- A robot's beam overhangs to the front of two posts and tries to pull them over. This strut props each post from behind.
- Measured from the post's rear face and the top of its floor plate: the post is a 200 mm square tube, upright. The floor plate runs 610 mm to the rear.
- Two M24 floor anchors sit 560 mm behind the post, 60 mm to either side of the middle, and need room for a socket.
- Worst moment on a post: 26 kN·m, pulling forwards.
- Permanent joint at both ends. Wet floor.
- We need 24 a year, and they should take no machining.

When the post is pulled forwards, a strut behind it is in tension. I lean it 30° from upright, with a centre line 860 mm long. It meets the floor plate 430 mm behind the post and the post 745 mm up. Its line passes 459 mm from the middle of the post's foot, so if it took the whole 26 kN·m the pull would be 57 kN.

The material is 150 × 150 × 6 mm S235 tube, with a section of about 3,400 mm². That gives 17 MPa and long welds at both ends.

Two saw cuts make the part, one level and one upright, so they are square to each other. The long side is 1,033 mm and the short side 687 mm. At the floor the tube ends 517 mm behind the post, which leaves 43 mm to the anchors' centres for a socket.

The part in build123d (millimetres):

```python
"""Rear brace, drawn along its own centre line: Z runs up it from the top of the floor plate, and +X is the side away from the post.
In place it leans 30 degrees towards the post, with the origin 430 behind the post's rear face."""

from build123d import *

BRACE_TUBE, BRACE_L, BRACE_LEAN = (150, 150, 6), 860, 30


def tube(w, h, wall):
    with BuildSketch() as sketch:
        RectangleRounded(w, h, 2 * wall)
        RectangleRounded(w - 2 * wall, h - 2 * wall, wall, mode=Mode.SUBTRACT)
    return sketch.sketch


def layer(sketch, z0, z1, mode=Mode.ADD, place=Pos()):
    extrude(place * Pos(0, 0, z0) * sketch, z1 - z0, mode=mode)


with BuildPart() as brace:
    layer(tube(*BRACE_TUBE), -200, BRACE_L + 200)
    split(bisect_by=Plane(Rot(0, BRACE_LEAN, 0)), keep=Keep.TOP)
    split(bisect_by=Plane(Pos(0, 0, BRACE_L) * Rot(0, BRACE_LEAN - 90, 0)), keep=Keep.BOTTOM)

result = brace.part
```
